This is the pedestal of a tabletop robot arm; 800 a year. It carries the shoulder drive and houses wiring. Datum: shoulder axis on the table, x forward.

- Table: M8 bolts at x = −109 and 51, y = ±77.5; 6 mm locating pins at (60, −42) and (−130, 42).
- Shoulder ring: seat at z = 132, flange 162 mm, spigot 100 mm and 8 long, eight M5 on a 150 mm circle, a 5 mm clocking pin at y = 63.
- The motor hangs from the ring, 60 mm square, down to z = 22; its plugs reach x = −80.
- Ready-made harness, 24 mm across with a bush flange of 35 × 2 mm, enters the top at x = −135 from the rear, under a block with four M4 at ±16, ±23.
- Two 10 mm stop pins at x = −82.5, y = ±55 take 1.4 kN sideways.
- End plates, seven M4 each.
- Earth: a lug under an M4 screw at y = −35, z = 128, sunk in the rear end behind its plate.

At the ring: 137 N m turning, 150 N m tilting, 1.1 kN sideways. Table space: 340 × 210 mm.

Everything mounts on the foot, top or two ends, so the section can stay constant. I extrude it in 6063-T6, saw 243 mm lengths, mill and paint them, with the earth screw's notch and thread masked so that the lug lies on bare metal. One die is cheap to carry at 800 a year.

- The section is 168 mm wide at the top for the ring, 126 mm at the waist and 182 mm over the 15 mm feet, which leaves the bolts outside the walls.
- Sides are 6 mm, thinning to 4.8 mm at the upper bend, near z = 105. The roof is 14 mm, which gives the stop pins a deep press fit, and 10 mm remains under the ring's recess for M5 threads.
- The side walls thicken near z = 65, and a ridge runs along the floor's middle. Both give the end plates' screws metal to bite in.
- A 28 mm slot runs from the rear edge to x = −135, so the finished harness slides in sideways. A 36 mm wide step, 2 mm deep, takes its bush's flange.
- The 100 mm bore centres the ring and lets the motor pass.

CAD program (build123d, mm):

```python
"""Base."""

import math
from typing import NamedTuple
from build123d import *

LEAD_IN = 0.5
PITCH = {3: 0.5, 4: 0.7, 5: 0.8, 6: 1, 8: 1.25, 12: 1, 20: 1.5, 32: 1.5}
CLEAR = {3: 3.4, 4: 4.5, 5: 5.5, 6: 6.6, 8: 9}
PIN_PRESS = 0.02
DOWEL_SLIP = 5.1
POINT_ANGLE = 140  # of the drills
UP, DOWN = (0, 0, 1), (0, 0, -1)
FORWARD = (1, 0, 0)
BACK = (-1, 0, 0)


class Buffer(NamedTuple):
    """A solid urethane sleeve, stretched over a hardened pin whose top is flush with it."""
    d: float
    height: float
    pin: float
    pin_length: float


class Holes(NamedTuple):
    """Like holes: their mouths, the way they are drilled, diameter or thread, and depth. kind: drill, tap or ream."""
    points: list
    way: tuple
    d: float
    depth: float
    kind: str = "drill"
    through: bool = True
    seat: tuple = (0, 0)  # counterbore: diameter, depth
    sink: float = 0  # countersink: diameter


def polar(r, count, first=0, centre=(0, 0)):
    angles = [math.radians(first + 360 * k / count) for k in range(count)]
    return [(centre[0] + r * math.cos(a), centre[1] + r * math.sin(a)) for a in angles]


def both_sides(*points):
    return [(x, side * y) for x, y in points for side in (-1, 1)]


def four(x, y, centre=0):
    return both_sides((centre - x, y), (centre + x, y))


def level(points, z):
    return [(x, y, z) for x, y in points]


def oblong(x0, x1, half, r):
    """An outline is a list of circles (x, y, radius) that a string is wrapped round anticlockwise; a hollow has a negative radius."""
    return [(x0 + r, r - half, r), (x1 - r, r - half, r), (x1 - r, half - r, r), (x0 + r, half - r, r)]


def filleted(corners):
    """The outline of an anticlockwise polygon whose corners (x, y, radius) are rounded."""
    circles = []
    for before, (x, y, r), after in zip(corners[-1:] + corners[:-1], corners, corners[1:] + corners[:1]):
        a, b = (Vector(before[:2]) - (x, y)).normalized(), (Vector(after[:2]) - (x, y)).normalized()
        centre = Vector(x, y) + (a + b).normalized() * (r / math.sin(math.acos(a.dot(b)) / 2))
        circles.append((centre.X, centre.Y, math.copysign(r, b.cross(a).Z)))
    return circles


def mirrored(half):
    """The corners of a section from those of its right half."""
    return half + [(-x, y, r) for x, y, r in reversed(half)]


def tangents(outline):
    """The straight runs of an outline, from each circle to the next."""
    runs = []
    for (x0, y0, r0), (x1, y1, r1) in zip(outline, outline[1:] + outline[:1]):
        a = math.atan2(y1 - y0, x1 - x0) - math.acos((r0 - r1) / math.hypot(x1 - x0, y1 - y0))
        runs.append(((x0 + r0 * math.cos(a), y0 + r0 * math.sin(a)), (x1 + r1 * math.cos(a), y1 + r1 * math.sin(a))))
    return runs


def face_of(outline):
    if len(outline) == 1:
        x, y, r = outline[0]
        return Face(Wire.make_circle(r, Plane((x, y, 0))))
    runs, edges = tangents(outline), []
    for (start, end), (following, _) in zip(runs, runs[1:] + runs[:1]):
        edges.append(Edge.make_line(start, end))
        if math.dist(end, following) > 1e-6:
            edges.append(Edge.make_tangent_arc(end, Vector(end) - Vector(start), following))
    return Face(Wire(edges))


BASE_REAR, BASE_FRONT, BASE_HEIGHT = -158, 85, 136
BASE_SHOULDER, BASE_WAIST, FOOT_HALF, FOOT_T, FOOT_CORNER = 84, 63, 91, 15, 6
BASE_SIDE, BASE_FLOOR, BASE_ROOF = 6, 10, 14  # walls
BASE_FLANK = [(BASE_WAIST, 60, 40), (BASE_SHOULDER, 104, 70), (BASE_SHOULDER, BASE_HEIGHT, 12)]
BASE_SECTION = mirrored([(FOOT_HALF, 0, 0), (FOOT_HALF, FOOT_T, 1), (BASE_WAIST, FOOT_T, 3), *BASE_FLANK])
BASE_ROOM = mirrored([(4, 14, 3), (8, BASE_FLOOR, 2), (BASE_WAIST - BASE_SIDE, BASE_FLOOR, 10), (BASE_WAIST - BASE_SIDE, 54, 4), (53, 60, 5), (53, 69, 5),
                      (62, 72, 4), (BASE_SHOULDER - BASE_SIDE, 105, 20), (BASE_SHOULDER - BASE_SIDE, BASE_HEIGHT - BASE_ROOF, 10)])
PLATE_SCREWS = [(0, 7)] + [(side * y, z) for y, z in ((56, 7), (60, 65), (75, 127)) for side in (-1, 1)]
FOOT_BOLTS = four(80, 77.5, centre=-29)
RING_SEAT = 132
RING_D = 162
RING_SEAT_D = RING_D + 1
RING_SPIGOT = 100
RING_SCREWS, RING_DOWEL = polar(75, 8, 22.5), [(0, 63)]
CONDUIT_X = -135
GROMMET_SEAT = 36
GROMMET_FLANGE_T = 2
HARNESS_WAY = 28  # a slot in the roof, under the conduit block and open to the rear plate, which the made-up harness slides into
BLOCK_SCREWS = four(16, 23)
SHOULDER_BUFFERS, SHOULDER_BUFFER = both_sides((-82.5, 55)), Buffer(20, 17, 10, 30)
BASE_EARTH, EARTH_NOTCH = (-35, 128), (12, 6)  # its screw stands in a notch of the roof, behind the rear plate: width, depth
BASE_HOLES = {
    "feet": Holes(level(FOOT_BOLTS, 0), UP, CLEAR[8], FOOT_T),
    "locating": Holes(level([(60, -42), (-130, 42)], 0), UP, 6, BASE_FLOOR, "ream"),  # 6 H7
    "earth": Holes([(BASE_REAR + EARTH_NOTCH[1], *BASE_EARTH)], FORWARD, 4, 9, "tap", False),
    "ring": Holes(level(RING_SCREWS, RING_SEAT), DOWN, 5, 11, "tap"),
    "dowel": Holes(level(RING_DOWEL, RING_SEAT), DOWN, DOWEL_SLIP, 10),
    "buffers": Holes(level(SHOULDER_BUFFERS, BASE_HEIGHT), DOWN, SHOULDER_BUFFER.pin - PIN_PRESS, BASE_ROOF, "ream"),
    "block": Holes(level([(CONDUIT_X + x, y) for x, y in BLOCK_SCREWS], BASE_HEIGHT), DOWN, 4, BASE_ROOF, "tap"),
    "front plate": Holes([(BASE_FRONT, y, z) for y, z in PLATE_SCREWS], BACK, 4, 10, "tap", False),
    "rear plate": Holes([(BASE_REAR, y, z) for y, z in PLATE_SCREWS], FORWARD, 4, 10, "tap", False),
}


def lean(height, draft):
    return height * math.tan(math.radians(draft))


def slab(outline, z0, z1, mode=Mode.ADD, plane=Plane.XY):
    return extrude(plane.offset(z0) * face_of(outline), z1 - z0, dir=plane.z_dir, mode=mode)


def discs(points, d, z0, z1, mode=Mode.ADD):
    with Locations(*level(points, (z0 + z1) / 2)):
        return Cylinder(d / 2, abs(z1 - z0), mode=mode)


def disc(d, z0, z1, mode=Mode.ADD):
    return discs([(0, 0)], d, z0, z1, mode)


def chamfered(profile):
    """The points of a turned profile; a corner (r, z, size) is chamfered."""
    points = []
    for before, corner, after in zip(profile[-1:] + profile[:-1], profile, profile[1:] + profile[:1]):
        here = Vector(corner[:2])
        cut = [here + (Vector(p[:2]) - here).normalized() * corner[2] for p in (before, after)] if len(corner) > 2 else [here]
        points += [(p.X, p.Y) for p in cut]
    return points


def turned(profile, mode=Mode.ADD):
    return revolve(Face(Wire.make_polygon([(r, 0, z) for r, z in chamfered(profile)])), Axis.Z, mode=mode)


def bore_seat(d, floor, mouth, x=0):
    """A seat with a lead-in at its mouth."""
    lead = math.copysign(LEAD_IN, mouth - floor)
    tool = turned([(0, floor), (d / 2, floor), (d / 2, mouth - lead), (d / 2 + 2 * LEAD_IN, mouth + lead), (0, mouth + lead)], Mode.PRIVATE)
    add(Pos(x, 0, 0) * tool, mode=Mode.SUBTRACT)


def drill_size(holes):
    """Diameter and full depth of the drill that makes a hole or goes before its tap or reamer."""
    if holes.kind == "tap":
        return round(holes.d - PITCH[holes.d], 1), holes.depth + (0 if holes.through else 2.5 * PITCH[holes.d])
    if holes.kind == "ream":
        return round(holes.d - 0.2, 1), holes.depth + (0 if holes.through else 1)
    return holes.d, holes.depth


def drill(*patterns):
    for holes in patterns:
        r, (core, deep), (seat_d, seat_depth) = holes.d / 2, drill_size(holes), holes.seat
        if seat_d:
            mouth = [(seat_d / 2, -0.5), (seat_d / 2, seat_depth), (r, seat_depth)]
        else:
            mouth = [(holes.sink / 2, 0), (r, holes.sink / 2 - r)] if holes.sink else [(r, 0)]
        if holes.through:
            end = [(r, holes.depth), (0, holes.depth)]
        else:
            end = [(r, holes.depth), (core / 2, holes.depth), (core / 2, deep), (0, deep + lean(core / 2, 90 - POINT_ANGLE / 2))]
        tool = turned([(0, mouth[0][1]), *mouth, *end], Mode.PRIVATE)
        add([Plane(p, z_dir=holes.way) * tool for p in holes.points], mode=Mode.SUBTRACT)


with BuildPart() as base:
    slab(filleted(BASE_SECTION), BASE_REAR, BASE_FRONT, plane=Plane.YZ)
    slab(filleted(BASE_ROOM), BASE_REAR, BASE_FRONT, Mode.SUBTRACT, Plane.YZ)
    slab(oblong(BASE_REAR, BASE_FRONT, FOOT_HALF, FOOT_CORNER), 0, BASE_HEIGHT, Mode.INTERSECT)
    disc(RING_SEAT_D, RING_SEAT, BASE_HEIGHT, Mode.SUBTRACT)
    bore_seat(RING_SPIGOT, BASE_HEIGHT - BASE_ROOF - 1, RING_SEAT)
    for width, depth in ((HARNESS_WAY, BASE_ROOF), (GROMMET_SEAT, GROMMET_FLANGE_T)):
        slab([(BASE_REAR, 0, width / 2), (CONDUIT_X, 0, width / 2)], BASE_HEIGHT - depth, BASE_HEIGHT, Mode.SUBTRACT)
    width, depth = EARTH_NOTCH
    slab([(*BASE_EARTH, width / 2), (BASE_EARTH[0], BASE_HEIGHT - BASE_ROOF - width, width / 2)], BASE_REAR, BASE_REAR + depth, Mode.SUBTRACT, Plane.YZ)
    drill(*BASE_HOLES.values())

result = base.part
```
